- 10,000 a year, for a three-phase line reactor in a dry cabinet at 50 °C.
- The part closes the magnetic circuit over three legs. The outer legs bring 0.83 mWb peak at 60 Hz, the middle one 0.88 mWb. Keep it below 1.4 T.
- Datum: its own centre; x across, y to the rear, z up.
- Spacers, 26.5 x 26 mm, carry its underside at x = 0 and ±50 mm, z = -14 mm.
- Pairs of flat plastic tabs, 26 mm wide and 27 mm apart, hold it front and rear at the same x positions, up to z = 11 mm.
- M4 screws pass from rear to front at x = ±58 mm, z = 0.
- An M4 earth screw enters the rear face 8.5 mm deep at x = 30 mm, z = 0, and must reach bare metal.
- It is pressed down with 1.5 kN in assembly.

The flux of an outer leg runs along this yoke, so its smallest cross-section decides its height. It is stamped from 0.5 mm M400-50A and interlocked, which keeps eddy currents small.

The tabs fix the thickness at 27 mm, or 54 sheets. A height of 28 mm gives 756 mm² and 1.10 T. Beside the 4 mm earth hole 648 mm² remains, at 1.28 T.

The length of 125 mm covers the outer spacers, which end at x = 63.25 mm, to within 0.75 mm, and leaves 2.35 mm of steel outside each 4.3 mm screw hole. The earth hole is tapped M4 to 11 mm, deeper than the screw reaches, and gets no varnish.

The part in build123d (millimetres):

```python
"""I stack."""

from build123d import *

LEG, LEG_PITCH, STACK = 25, 50, 26
YOKE = 28
LAMINATION = 0.5
YOKE_D = STACK + 2 * LAMINATION  # one more sheet on each face brings the yokes out to the tabs
CORE_W = 2 * LEG_PITCH + LEG
BOLT_X = 58
CLOSE_HOLE = 4.3
BOLT_D = 4
BOLT_LEAD = 0.7
STRAP_X = 30
EARTH_TAP_L = 11
tapped = True

with BuildPart() as stack:
    with BuildSketch(Plane.XZ):
        Rectangle(CORE_W, YOKE)
        with GridLocations(2 * BOLT_X, 0, 2, 1):
            Circle(CLOSE_HOLE / 2, mode=Mode.SUBTRACT)
        with Locations((STRAP_X, 0)):
            Circle((BOLT_D - BOLT_LEAD) / 2, mode=Mode.SUBTRACT)
    extrude(amount=YOKE_D / 2, both=True)
    if tapped:
        with Locations(Location((STRAP_X, YOKE_D / 2, 0), (-90, 0, 0))):
            Hole(BOLT_D / 2, EARTH_TAP_L)  # M4, kept free of varnish: an earth screw bears on the bare edges of the sheets

result = stack.part
```
